This arm links the pan and roll motors of a drone's camera gimbal. From the centre of the camera ball (x forward, z up), the pan motor's face looks down at z = 60 on a vertical axis at x = -15, with four M2 threads on a 16 mm circle. The roll motor, 27.5 mm in diameter and 13 long, lies on an axis through the ball's centre that rises 6 degrees to the rear. Its rear face, with the same threads, is 61.5 mm back, and a cap 35 mm across follows it. Both shafts have 6 mm bores, and cables must run hidden from one to the other. A fixed 4.2 mm pin, 17 mm ahead of the pan axis and ending at z = 71.5, must stop pan just past 140 degrees each way; a 30 degree lug below the roll motor must stop roll just past 40. The lug stands 2.5 mm to the rear, at the edge of the rear face of the hub that the roll motor turns; this hub is 33 mm across and has that face 50.5 mm back. The ball and its tilt motor swing within 47 mm of the centre. The pan motor is 27.5 mm across and hangs from a plate at z = 80. A hard landing puts 25 N on the ball's centre. 120 a year.

A closed cable duct, a motor drum and a stop wall in one piece call for printing, so the arm is sintered PA12, laid on its side.

A hub 28 mm across takes the pan motor on a 2.5 mm floor. From it a strut 13 mm wide runs down and back to the drum. The duct inside is 5 mm wide, which leaves side walls of 4 mm. The bores for the heads of the two rear hub screws cut into these walls and leave 1 mm beside the duct; a duct of 5.8 mm would leave only 0.6 mm there, too thin for sintered PA12. Side by side the cables take 4.8 mm, from 2.1 mm right of the arm's middle to 2.7 mm left of it, so the designer of the wiring is asked to move them 0.3 mm to the right. At the hub's edge the strut is about 11 mm deep, and 25 N act 29 mm away. Counting only the two side walls, the stress is about 4.5 MPa. Stiffness matters more here, so the strut deepens to about 16 mm toward the drum.

The drum is 35 mm outside with a 28.5 mm bore, and has a groove for the roll motor's lead. A 60° arc of wall, 3 mm thick, rises beside the pan motor and overlaps the pin by 4 mm; its ends meet the pin at 143°. A notch of 116° in the drum's mouth gives the lug 43° each way.

CAD program (FreeCAD, mm):

```python
"""Pan arm. Hangs from the pan motor and holds the roll motor in its drum; the cables run in its duct."""

import math
import FreeCAD as App
import Part
from FreeCAD import Vector

PRINTED_CLEAR = 2.4  # for M2 in sintered nylon
CLINCH_HOLE = 4.2  # diameter of the pin that stops pan
LEAD_IN = 0.4
PRINT_PLAY = 0.4  # of a seat in sintered nylon, which strays by 0.25
BELLY_Z = 117
PLATE_T, CHASSIS_H = 1.5, 15
DECK_Z = PLATE_T + CHASSIS_H
BALL_AHEAD = 15
BALL_Z = 64
ROLL_LEAN = 6  # the roll axis rises toward its motor
PAN_RANGE = 140
ROLL_RANGE = 40
STOP_MARGIN = 3
DAMPER_H = 10.5
GIMBAL_PLATE_Z = DECK_Z + DAMPER_H
GIMBAL_MOTOR_D = 27.5
HOLLOW_D = 6
MOTOR_PLAY = 1
STATOR_PCD = 16
PAN_MOTOR_L = 20
FLAT_MOTOR_L = 13
PAN_FACE = BELLY_Z + GIMBAL_PLATE_Z - PAN_MOTOR_L - BALL_Z
PAN_HUB_D, PAN_HUB_H, HUB_FLOOR, SCREW_BORE = 28, 9, 2.5, 4.4
STOP_R, STOP_WALL, STOP_LUG = 17, 3, 30  # pan stop: radius and wall; the lug that stops roll spans so many degrees
STOP_HEADROOM = 4.5
PAN_ARM_W, PAN_ARM_EDGE_R, DUCT_W = 13, 2.5, 5  # the duct leaves 1 mm of wall beside the bores of the rear hub screws
PAN_ARM = [(-24, 56), (-16, 56), (-16, 51.2)], [(-53, 17), (-53, 8), (-71, 8), (-71, 26)]
DUCT = [(-16, 58.2), (-16, 53.6)], [(-58.3, 27), (-58.3, 13.5), (-61.2, 13.5), (-61.2, 19), (-64.6, 19), (-64.6, 8), (-68.6, 8), (-68.6, 25.2)]
ROLL_FACE = -48.5
DRUM_D = 35
DRUM_FORE = -51.3
DRUM_FLOOR = 2
ROLL_CAP_L = 10
DRUM_AFT = ROLL_FACE - FLAT_MOTOR_L - DRUM_FLOOR
GROOVE = 2.2
SIDES = (1, -1)
X = Vector(1, 0, 0)
Z = Vector(0, 0, 1)


def grid(pitch):
    """Four holes on a rectangle."""
    return [(i * pitch / 2, j * pitch / 2) for i in SIDES for j in SIDES]


def on_circle(pcd):
    """Four holes on a pitch circle, at 45 degrees."""
    return grid(pcd * math.sqrt(0.5))


def polar(r, angle):
    return r * math.cos(math.radians(angle)), r * math.sin(math.radians(angle))


def outline(points, width):
    """A side view, extruded evenly about the middle plane."""
    face = Part.Face(Part.makePolygon(points + [points[0]]))
    return face.extrude(Vector(0, width, 0)).translated(Vector(0, -width / 2, 0))


def block(x, y, z):
    """A box between two values along each axis."""
    return Part.makeBox(x[1] - x[0], y[1] - y[0], z[1] - z[0], Vector(x[0], y[0], z[0]))


def rods(starts, way, d, length):
    """Bosses or holes from each start along a way."""
    return Part.makeCompound([Part.makeCylinder(d / 2, length, Vector(*start), way) for start in starts])


def posts(points, d, z0, z1):
    return rods([(x, y, z0) for x, y in points], Z, d, z1 - z0)


def sinks(mouths, way, d, depth):
    """90 degree countersinks and lead-ins, d across at the mouth."""
    return Part.makeCompound([Part.makeCone(d / 2, d / 2 - depth, depth, Vector(*mouth), way) for mouth in mouths])


def sector(r0, r1, middle, span, plane):
    def at(r, angle):
        return plane.multVec(Vector(*polar(r, angle), 0))

    start, end = middle - span / 2, middle + span / 2
    return Part.Face(Part.Wire([
        Part.Arc(at(r1, start), at(r1, middle), at(r1, end)).toShape(),
        Part.LineSegment(at(r1, end), at(r0, end)).toShape(),
        Part.Arc(at(r0, end), at(r0, middle), at(r0, start)).toShape(),
        Part.LineSegment(at(r0, start), at(r1, start)).toShape(),
    ]))


LEAN = App.Placement(Vector(0, 0, 0), App.Rotation(Vector(0, 1, 0), ROLL_LEAN))


def leaning(head, foot):
    """A side view whose foot leans with the roll axis."""
    return [Vector(x, 0, z) for x, z in head] + [LEAN.multVec(Vector(x, 0, z)) for x, z in foot]


def leaned(shape):
    return shape.transformed(LEAN.toMatrix())


hub, hub_z = [(-BALL_AHEAD, 0)], PAN_FACE - PAN_HUB_H
rotor_holes = [(x - BALL_AHEAD, y) for x, y in on_circle(STATOR_PCD)]
stop_span = 360 - 2 * (PAN_RANGE + STOP_MARGIN + math.degrees(math.asin(CLINCH_HOLE / 2 / STOP_R)))
stop_foot = App.Placement(Vector(*hub[0], hub_z + 0.5), App.Rotation())
stop_inside, stop_outside = STOP_R - STOP_WALL / 2, STOP_R + STOP_WALL / 2

arm = outline(leaning(*PAN_ARM), PAN_ARM_W)
arm = arm.makeFillet(6, [
    e for e in arm.Edges
    if abs(e.CenterOfMass.y) < 1 and e.CenterOfMass.x < DRUM_AFT and e.CenterOfMass.z > DRUM_D / 2
])
arm = arm.makeFillet(PAN_ARM_EDGE_R, [
    e for e in arm.Edges
    if abs(e.CenterOfMass.y) > 1 and e.Length > PAN_ARM_W + 1 and e.CenterOfMass.x < PAN_ARM[0][0][0]
])
arm = arm.cut(leaned(rods([(DRUM_AFT, 0, 0)], -X, DRUM_D + PRINT_PLAY, ROLL_CAP_L + 1)))  # room for the cap
arm = arm.fuse(leaned(rods([(DRUM_AFT, 0, 0)], X, DRUM_D, DRUM_FORE - DRUM_AFT))).removeSplitter()
arm = arm.fuse(posts(hub, PAN_HUB_D, hub_z, PAN_FACE)).removeSplitter()

# The curved wall behind the motor, whose two ends meet the stop pin
wall_foot = sector(PAN_HUB_D / 2 - 1, stop_outside, 180, stop_span, stop_foot).extrude(Z * (PAN_HUB_H - 1))
wall = sector(stop_inside, stop_outside, 180, stop_span, stop_foot).extrude(Z * (PAN_HUB_H - 0.5 + PAN_MOTOR_L - STOP_HEADROOM))
arm = arm.fuse(wall_foot).removeSplitter()
arm = arm.fuse(wall).removeSplitter()

mouth = LEAN * App.Placement(Vector(DRUM_FORE, 0, 0), App.Rotation(Vector(1, 1, 1), 120))  # x along y, normal along the roll axis
roll_stop = sector(GIMBAL_MOTOR_D / 2, DRUM_D, -90, 2 * (ROLL_RANGE + STOP_MARGIN) + STOP_LUG, mouth)
for hollow in (
    outline(leaning(*DUCT), DUCT_W),
    posts(hub, HOLLOW_D + 1, hub_z + 2.5, PAN_FACE),
    posts(rotor_holes, PRINTED_CLEAR, hub_z, PAN_FACE),
    posts(rotor_holes, SCREW_BORE, hub_z - 8, PAN_FACE - HUB_FLOOR),
    leaned(rods([(DRUM_FORE, 0, 0)], -X, GIMBAL_MOTOR_D + MOTOR_PLAY, DRUM_FORE - DRUM_AFT - DRUM_FLOOR)),
    leaned(sinks([(DRUM_FORE, 0, 0)], -X, GIMBAL_MOTOR_D + MOTOR_PLAY + 2 * LEAD_IN, LEAD_IN)),
    leaned(rods([(DRUM_AFT, 0, 0)], X, HOLLOW_D + 2, DRUM_FLOOR)),
    leaned(rods([(DRUM_AFT, y, z) for y, z in on_circle(STATOR_PCD)], X, PRINTED_CLEAR, DRUM_FLOOR)),
    # The roll motor's lead slides in along this groove, from the mouth to the duct
    leaned(block((DRUM_AFT + DRUM_FLOOR + 1, DRUM_FORE), (-GROOVE / 2 - 0.2, GROOVE / 2 + 0.2), (0, GIMBAL_MOTOR_D / 2 + GROOVE))),
    roll_stop.extrude(LEAN.Rotation.multVec(X * -2.5)),  # roll stop
):
    arm = arm.cut(hollow)

result = arm.removeSplitter()
Part.show(result)
```
